Needed: the upper seat of a suspension spring, 1,200 a year, two per serving robot.

A fixed upright post passes through a slot in the wheel's swing arm, and the coil spring stands round it on the arm. Measure from the arm's top face on a level floor:

- The post is 9.9 mm thick and ends 60 mm up, with an M6 thread in its end.
- The spring is 22 mm outside and 18 mm inside, and its top must sit at 60 mm. It pushes with 49 N there and 75 N with the arm fully up.
- When the arm has risen 13.6 mm it must meet a rubber ring, 16 x 10 x 6 mm, which your part carries. If the robot is pushed over onto one wheel, your part takes 260 N in all.

At assembly the arm hangs down, and the unloaded spring, 84 mm long, holds your part about 11 mm above the post's end. It must find the post by itself.

One turned piece does three jobs: a flange holds the spring down, a sleeve guides it, and the sleeve's end carries the rubber stop.

The stop's place sets the sleeve's length: 60 − 13.6 − 6 = 40.4 mm. Its 16 mm outside matches the rubber ring and leaves 1 mm all round inside the spring. The 10.2 mm bore slides over the post, so the cap is already guided while the spring still holds it 11 mm high. An M6 x 16 screw through the 4 mm flange reaches 12 mm beyond it. That is only 1 mm past the post's end, and the screw's bevelled tip and the thread's countersink use it up. Press the cap down 3 mm by hand, against about 6 N, and the thread catches.

The flange is 25 mm across, 1.5 mm beyond the spring all round. The post's end bears on its underside, which fixes the height.

Aluminium bar is ample: 260 N on the sleeve's 119 mm² is 2.2 MPa. The cap is turned and drilled in one chucking, with the bore's floor cut flat for the post's end, then parted off and faced.

The model, in CadQuery:

```python
"""Spring cap, upright; z = 0 is the flange's underside, 60 mm above the arm's top face."""

import math
import cadquery as cq

M6 = 6.6
SWING_RANGE = 5
PIVOT_Y = -90
SPRING_Y = 60
SPRING_L = 60
GUIDE_D = 10
BUFFER_D = 16
BUFFER_T = 6
CAP_D = 25
CAP_T = 4
SWING_TRAVEL = round((SPRING_Y - PIVOT_Y + 6) * math.tan(math.radians(SWING_RANGE)), 1)  # at the buffers
CAP_L = SPRING_L - SWING_TRAVEL - BUFFER_T


def solid_round(outline):
    """A solid of revolution about z from its half section [(radius, z), ...]."""
    points = [(0, outline[0][1]), *outline, (0, outline[-1][1])]
    return cq.Workplane("XZ").polyline(points).close().revolve(360, (0, 0, 0), (0, 1, 0))


CAP_OUTLINE = [(BUFFER_D / 2 - 0.5, -CAP_L), (BUFFER_D / 2, 0.5 - CAP_L), (BUFFER_D / 2, 0), (CAP_D / 2, 0), (CAP_D / 2, CAP_T - 0.5), (CAP_D / 2 - 0.5, CAP_T)]

CAP_BORE = GUIDE_D + 0.2

cap = (
    solid_round(CAP_OUTLINE)
    .faces("<Z")
    .workplane(origin=(0, 0, 0))
    .cboreHole(M6, CAP_BORE, CAP_L)
)

result = cap
```
